Where the lead leaves a waterproof servo, this part closes the opening and takes the pull. Positions are from the lead's axis and the case's end face.

1. Lead: three round cores, each 1.6 mm across, side by side. They are threaded through before soldering.
2. Opening: a notch 6.6 mm wide in a metal wall 3.2 mm thick. Its floor is 1.3 mm below the axis. From 0.2 mm above the axis upward the wall beside the notch is only 1.2 mm thick; behind it stands a 0.5 mm lip of the other case half, notched to the same width and up to 1.3 mm above the axis.
3. Above, a 0.5 mm sealing ring crosses the notch and needs a floor 1.3 mm above the axis. The ring's channel begins 0.35 mm in from the end face and is 0.4 mm deep.
4. Behind the wall there is a pocket over 10 mm wide, its floor 1.7 mm below the axis; 2.3 mm of length is free.
5. Mud, water, grease, and tugs on the lead.
6. 3,000 a year.

Sealing and holding call for one soft piece that is trapped as the case closes. It is moulded in NBR, which stands grease.

The neck fills the notch and is 0.12 mm oversize at each side and underneath, so the wall squeezes it. It goes in with silicone sealant, which fills the corners where ring, rubber and metal meet. Its top is level, 1.3 mm above the axis, and carries the sealing ring across the gap. A narrow ridge, 0.35 mm long, completes the ring channel's outer edge.

Each core has its own 1.45 mm hole, tight on 1.6 mm. The holes are 2 mm apart, which puts rubber between the cores; one common hole would leave leak paths there.

Behind the wall a keeper 10 mm wide and 2 mm thick overlaps the notch by 1.7 mm on each side and takes the pull. It bears on the thick part of the wall, over the lower 1.9 mm of its 3 mm height. Outside, a collar of 7.8 x 4.2 mm covers the notch's edges, and a tapering nose 4 mm long keeps the lead from bending sharply.

CAD program (FreeCAD, mm):

```python
"""Strain relief. Origin on the lead's axis, in the case's end face."""

import math

import FreeCAD as App
import Part
from FreeCAD import Vector

COVER_H = 4.4
WALL = 1
REBATE_W = 0.65
REBATE_H = 0.4
FLOOR_T = 1
LEAD_Z = 2.7
NECK_W, NECK_L = 6.6, 3.2  # strain relief in the cover's notch; its top carries on the floor of the seal's rebate
NECK_H = 2 * (COVER_H - REBATE_H - LEAD_Z)
NECK_SQUEEZE, CORE_HOLE_D, CORE_PITCH = 0.12, 1.45, 2  # the cores are parted, and the rubber round each is squeezed by a quarter
COLLAR_W, COLLAR_H, COLLAR_L, COLLAR_RISE = 7.8, 4.2, 1.3, 0.7
NOSE_L, NOSE_ROOT_W, NOSE_ROOT_H, NOSE_TIP_H, RUBBER_R = 4, 7.2, 3.7, 3.2, 0.5
KEEPER_W, KEEPER_T = 10, 2  # flange behind a square shoulder in the cover


def lead_section():
    """A hole for each core."""
    return Part.makeCompound([
        Part.Face(Part.Wire(Part.makeCircle(CORE_HOLE_D / 2, Vector(0, y, 0), Vector(1, 0, 0))))
        for y in (-CORE_PITCH, 0, CORE_PITCH)
    ])


def rounded_rectangle(x, w, h, bottom):
    """Wire across the lead at x, with its corners rounded by RUBBER_R."""
    y = w / 2 - RUBBER_R
    low, high = bottom + RUBBER_R, bottom + h - RUBBER_R
    corners = []
    for cy, cz, start in ((y, high, 0), (-y, high, 90), (-y, low, 180), (y, low, 270)):
        corners.append([
            Vector(x, cy + RUBBER_R * math.cos(math.radians(a)), cz + RUBBER_R * math.sin(math.radians(a)))
            for a in (start, start + 45, start + 90)
        ])
    edges = []
    for i, points in enumerate(corners):
        edges.append(Part.Arc(*points).toShape())
        edges.append(Part.LineSegment(points[2], corners[(i + 1) % 4][0]).toShape())
    return Part.Wire(edges)


hole = True

underside = COLLAR_RISE - NOSE_ROOT_H / 2

# Neck, with the outer land of the seal's rebate
neck_w = NECK_W + 2 * NECK_SQUEEZE
neck_bottom = -NECK_H / 2 - NECK_SQUEEZE
neck, land = [
    Part.makeBox(length, neck_w, top - neck_bottom, Vector(0, -neck_w / 2, neck_bottom))
    for top, length in ((NECK_H / 2, NECK_L), (NECK_H / 2 + REBATE_H, WALL - REBATE_W))
]

keeper = Part.Face(
    rounded_rectangle(NECK_L, KEEPER_W, LEAD_Z + NECK_H / 2 - FLOOR_T, FLOOR_T - LEAD_Z)
).extrude(Vector(KEEPER_T, 0, 0))

collar = Part.Face(
    rounded_rectangle(-COLLAR_L, COLLAR_W, COLLAR_H, COLLAR_RISE - COLLAR_H / 2)
).extrude(Vector(COLLAR_L, 0, 0))

# The nose is level underneath
nose = Part.makeLoft([
    rounded_rectangle(-x, w, h, underside)
    for x, w, h in ((COLLAR_L, NOSE_ROOT_W, NOSE_ROOT_H), (COLLAR_L + NOSE_L, NECK_W, NOSE_TIP_H))
], True, False)

relief = neck.multiFuse([land, keeper, collar, nose]).removeSplitter()
if hole:
    cores = lead_section().translated(Vector(-2 * NOSE_L, 0, 0)).extrude(Vector(4 * NOSE_L, 0, 0))
    relief = relief.cut(cores.Solids)

result = relief
Part.show(result)
```
